This part closes the front, underside and back of a tracked robot's hull. We need 50 a year. Sizes are in mm, x forward from the front axle, y from the middle, z up from the ground.

1. It joins two aluminium side walls, 364 apart, for good and without leaks. Their edge runs through (x, z) = (82, 270.5), (82, 86), (−649, 86) and (−649, 216), then forward and up at 52° to z 270.5. A 3 mm rim, with its underside at z 270.5, is welded to this part's front and rear ends.
2. A sealed front panel, 214 × 56, is centred at z 193. It has M4 screws at 200 × 46 and M4 studs at 88 × 41. Its units reach inside over 180 × 32, except within 7.5 of each stud.
3. A sealed rear panel, 216 × 56, is centred 39 up the slope. It has M4 screws at 206 × 44 and studs 30 either side of the middle. Its units fill 186 × 40, except 24 to 36 from the middle.
4. A 3.2 kg battery needs M5 studs at x −155 ± 65, y −44 ± 83.
5. A 2 kg tray needs M6 screws at x −335 and −480, y ±44.

Nose, floor, tail and slope can be one strip, so I fold them from a single sheet. Separate plates would need three more welds across the hull, each a possible leak. The sheet is 3 mm 5052, which bends and welds well. It is laser-cut and bent three times, with 3 mm inside radii.

The front window is 184 × 34. It leaves at least 11 mm of flat metal under the panel's edge for a seal, and four rounded tabs reach in to take the studs. The rear window is 188 × 42, which leaves 7 mm above and below. Two bridges 12 mm wide cross it where the units leave room, so the long panel is also held between its corners.

The panel screws get 5.4 mm holes for M4 clinch nuts, since 3 mm sheet holds few threads. The battery gets 5 mm holes for clinch studs, and the tray 6.6 mm clearance holes. All are cut in the flat, away from the bends.

The model, in FreeCAD:

```python
"""Belly."""

import math
import FreeCAD as App
import Part
from FreeCAD import Vector

CLEAR = {2: 2.4, 2.5: 2.9, 3: 3.4, 4: 4.5, 5: 5.5, 6: 6.6, 8: 9.0}
CLINCH = {4: (5.4, 7.9, 2), 5: (6.4, 8.7, 2), 6: (8.7, 11, 4)}  # shank, body, height
SHEET = 3
HALF = 185
INSIDE = HALF - SHEET
NOSE_X, TAIL_X = 82, -649
BOTTOM_Z = 86
CREASE_Z = 216
RIM_Z = 270.5
SLOPE = 52
SLOPE_LENGTH = (RIM_Z - CREASE_Z) / math.sin(math.radians(SLOPE))
NOSE_PANEL_Z = 193
NOSE_SCREWS = (200, 46)
NOSE_WINDOW, NOSE_STUDS, STUD_TAB = (184, 34), (88, 41), 7
REAR_PANEL_UP = 39
REAR_SCREWS = (206, 44)
REAR_WINDOW, REAR_STUDS, REAR_BRIDGE = (188, 42), [(-30, 0), (30, 0)], 12
BATTERY, BATTERY_AT = (220, 140, 80), (-155, -44)
STRAP_X = 65
STRAP_SCREW_Y = BATTERY[1] / 2 + 13
DECK_X = -435
DECK_POSTS = [(x, side * 44) for x in (100, -45) for side in (1, -1)]  # from the deck's middle


def polar(radius, degrees, about=(0, 0)):
    return (about[0] + radius * math.cos(math.radians(degrees)), about[1] + radius * math.sin(math.radians(degrees)))


def corners(width, height):
    return [(x * width / 2, y * height / 2) for x in (-1, 1) for y in (-1, 1)]


def rounded(points, radii):
    """Face of a polygon in XY, with a radius for each corner (0 leaves it sharp)."""
    bends = []
    for k, (p, radius) in enumerate(zip(points, radii)):
        back = (points[k - 1] - p).normalize()
        ahead = (points[(k + 1) % len(points)] - p).normalize()
        half = back.getAngle(ahead) / 2
        reach = radius / math.tan(half)
        middle = p
        if radius:
            middle = p + (back + ahead).normalize() * (radius / math.sin(half) - radius)
        bends.append((p + back * reach, middle, p + ahead * reach))
    edges = []
    for k, (start, middle, end) in enumerate(bends):
        edges.append(Part.LineSegment(bends[k - 1][2], start).toShape())
        if radii[k]:
            edges.append(Part.Arc(start, middle, end).toShape())
    return Part.Face(Part.Wire(edges))


def strip(line, thickness):
    """Section of a bent sheet: line is one face, the metal lies to its left, and inside radii are one thickness."""
    line = [Vector(x, y, 0) for x, y in line]
    ways = [(b - a).normalize() for a, b in zip(line, line[1:])]
    lefts = [Vector(-w.y, w.x, 0) for w in ways]
    other = [p + (m + n) * (thickness / (1 + m.dot(n))) for p, m, n in zip(line, lefts[:1] + lefts, lefts + lefts[-1:])]
    turns = [a.cross(b).z > 0 for a, b in zip(ways, ways[1:])]
    line_radii = [0] + [2 * thickness if left else thickness for left in turns] + [0]
    other_radii = [0] + [thickness if left else 2 * thickness for left in turns] + [0]
    return rounded(line + other[::-1], line_radii + other_radii[::-1])


SLOPE_END = polar(SLOPE_LENGTH - 0.3, SLOPE, (TAIL_X, CREASE_Z))
BELLY_LINE = [SLOPE_END, (TAIL_X, CREASE_Z), (TAIL_X, BOTTOM_Z), (NOSE_X, BOTTOM_Z), (NOSE_X, RIM_Z)]
NOSE_PLANE = App.Placement(
    Vector(NOSE_X, 0, NOSE_PANEL_Z),
    App.Rotation(Vector(0, 1, 0), Vector(0, 0, 1), Vector(1, 0, 0), "ZXY"),
)
_x, _z = polar(REAR_PANEL_UP, SLOPE, (TAIL_X, CREASE_Z))
_cos, _sin = polar(1, SLOPE)
REAR_PLANE = App.Placement(
    Vector(_x, 0, _z),
    App.Rotation(Vector(0, -1, 0), Vector(_cos, 0, _sin), Vector(-_sin, 0, _cos), "ZXY"),
)
STRAP_STUDS = corners(2 * STRAP_X, 2 * STRAP_SCREW_Y)


def hole(at, radius):
    """Cutter along z, well through a sheet that has a face at z = 0."""
    return Part.makeCylinder(radius, 4 * SHEET, Vector(at[0], at[1], -2 * SHEET))


def window(x1, x2, height, radii):
    """Cutter for a rounded window from x1 to x2, with radii for the corners at x1 and x2."""
    y = height / 2
    points = [Vector(x1, -y, 0), Vector(x2, -y, 0), Vector(x2, y, 0), Vector(x1, y, 0)]
    face = rounded(points, [radii[0], radii[1], radii[1], radii[0]])
    face.translate(Vector(0, 0, -2 * SHEET))
    return face.extrude(Vector(0, 0, 4 * SHEET))


def nose_window():
    width, height = NOSE_WINDOW
    tabs = [hole(p, STUD_TAB) for p in corners(*NOSE_STUDS)]
    return [window(-width / 2, width / 2, height, (3, 3)).cut(tabs)]


def rear_window():
    width, height = REAR_WINDOW
    sides = [(-width / 2, 3)]
    for x, _ in REAR_STUDS:
        sides += [(x - REAR_BRIDGE / 2, 2), (x + REAR_BRIDGE / 2, 2)]
    sides.append((width / 2, 3))
    return [window(x1, x2, height, (r1, r2)) for (x1, r1), (x2, r2) in zip(sides[::2], sides[1::2])]


def make_belly():
    section = strip(BELLY_LINE, SHEET)
    section.rotate(Vector(0, 0, 0), Vector(1, 0, 0), 90)
    section.translate(Vector(0, INSIDE, 0))
    belly = section.extrude(Vector(0, -2 * INSIDE, 0))

    cutters = []
    for plane, openings, screws, studs in (
        (NOSE_PLANE, nose_window(), NOSE_SCREWS, corners(*NOSE_STUDS)),
        (REAR_PLANE, rear_window(), REAR_SCREWS, REAR_STUDS),
    ):
        openings += [hole(p, CLINCH[4][0] / 2) for p in corners(*screws)]
        openings += [hole(p, CLEAR[4] / 2) for p in studs]
        cutters += [opening.transformed(plane.toMatrix()) for opening in openings]

    floor = [hole((BATTERY_AT[0] + x, BATTERY_AT[1] + y), 5 / 2) for x, y in STRAP_STUDS]  # clinch studs
    floor += [hole((DECK_X + x, y), CLEAR[6] / 2) for x, y in DECK_POSTS]
    cutters += [cutter.translated(Vector(0, 0, BOTTOM_Z)) for cutter in floor]
    return belly.cut(cutters)


result = make_belly()
Part.show(result)
```
